A depth camera looks forward out of the robot's control box, and it needs a support inside. The camera is 90 mm wide, 25 mm high and 25 mm deep and weighs 75 g. Its flat back has two M3 threads, 5 mm deep and 45 mm apart on the horizontal centre line.

Datum: the top of the box floor and the plane of the camera's back. The camera's centre is 85 mm above the floor. Two M4 threads in the floor are 40 mm apart, centred, 21 mm behind the camera's back. The camera passes through a 92 × 27 mm window in the front cover, so it has 1 mm all round.

The picture must stay steady while the base drives over rug edges. Sixty are needed a year.

A bent L in 3 mm aluminium 5052 holds the camera's back directly, with its foot running rearward to the floor's threads. It is laser-cut, bent on the brake, tumbled and anodised black.

Steadiness sets the section. At 60 mm wide and 3 mm thick, the upright has a stiffness of 3 × 70 000 × 135 / 85³ = 46 N/mm at the camera. With the foot's give included, the camera's 0.75 N acting sideways would move it by less than 0.03 mm, and with 75 g on top it swings at roughly 90 Hz.

The 3.4 and 4.5 mm holes leave a few tenths for centring the camera in its window before tightening. The width leaves 5.8 mm of metal beside each camera hole.

The part in OpenSCAD (millimetres):

```openscad
// Camera mast. z = 0 is the top of the box floor and x = 0 the foot's rear end; the camera's back lies on x = 30 and looks along +x.

$fn = 96;
eps = 0.01;

CLEAR_3 = 3.4;
CLEAR_4 = 4.5;
CAMERA_HOLES = 45;
BOX_Z = 232;
FRONT_CAMERA_Z = 322;
FLOOR_T = 5;

FLOOR_TOP = BOX_Z + FLOOR_T;
SEAT_T = 3;
MAST_FOOT = 24;
MAST_RISE = FRONT_CAMERA_Z - FLOOR_TOP - 2 * SEAT_T;
MAST_LENGTH = MAST_RISE + 9;
MAST_WIDTH = 60;
BEND_R = SEAT_T;  // inside of the bend
CORNER_R = 3;

function arc(r, from, to, steps = $fn / 4) =
    [for (i = [0:steps]) let (a = from + (to - from) * i / steps)
        [MAST_FOOT + r * cos(a), SEAT_T + BEND_R + r * sin(a)]];

// Bent sheet: flats along x with a bend between them, seen from the side.
module sheet() {
    outer = BEND_R + SEAT_T;
    top = outer + MAST_LENGTH;
    rotate([90, 0, 0])
        linear_extrude(MAST_WIDTH, center = true)
            polygon(concat(
                [[0, 0]],
                arc(outer, -90, 0),
                [[MAST_FOOT + outer, top], [MAST_FOOT + BEND_R, top]],
                arc(BEND_R, 0, -90),
                [[0, SEAT_T]]
            ));
}

// Where the upright flat begins, on the sheet's underside: x runs up the mast.
module on_upright() {
    translate([MAST_FOOT + BEND_R + SEAT_T, 0, BEND_R + SEAT_T])
        rotate([0, -90, 0])
            children();
}

module holes(along, spacing, d) {
    for (side = [-1, 1])
        translate([along, side * spacing / 2, -eps])
            cylinder(h = SEAT_T + 2 * eps, d = d);
}

// Rounds both corners of a flat's end at x = 0.
module end_corners() {
    for (side = [0, 1])
        mirror([0, side, 0])
            translate([0, -MAST_WIDTH / 2, -eps])
                linear_extrude(SEAT_T + 2 * eps)
                    difference() {
                        translate([-eps, -eps]) square(CORNER_R + eps);
                        translate([CORNER_R, CORNER_R]) circle(CORNER_R);
                    }
}

difference() {
    sheet();

    holes(9, 40, CLEAR_4);
    end_corners();

    on_upright() {
        holes(MAST_RISE, CAMERA_HOLES, CLEAR_3);
        translate([MAST_LENGTH, 0, 0]) mirror([1, 0, 0]) end_corners();
    }
}
```
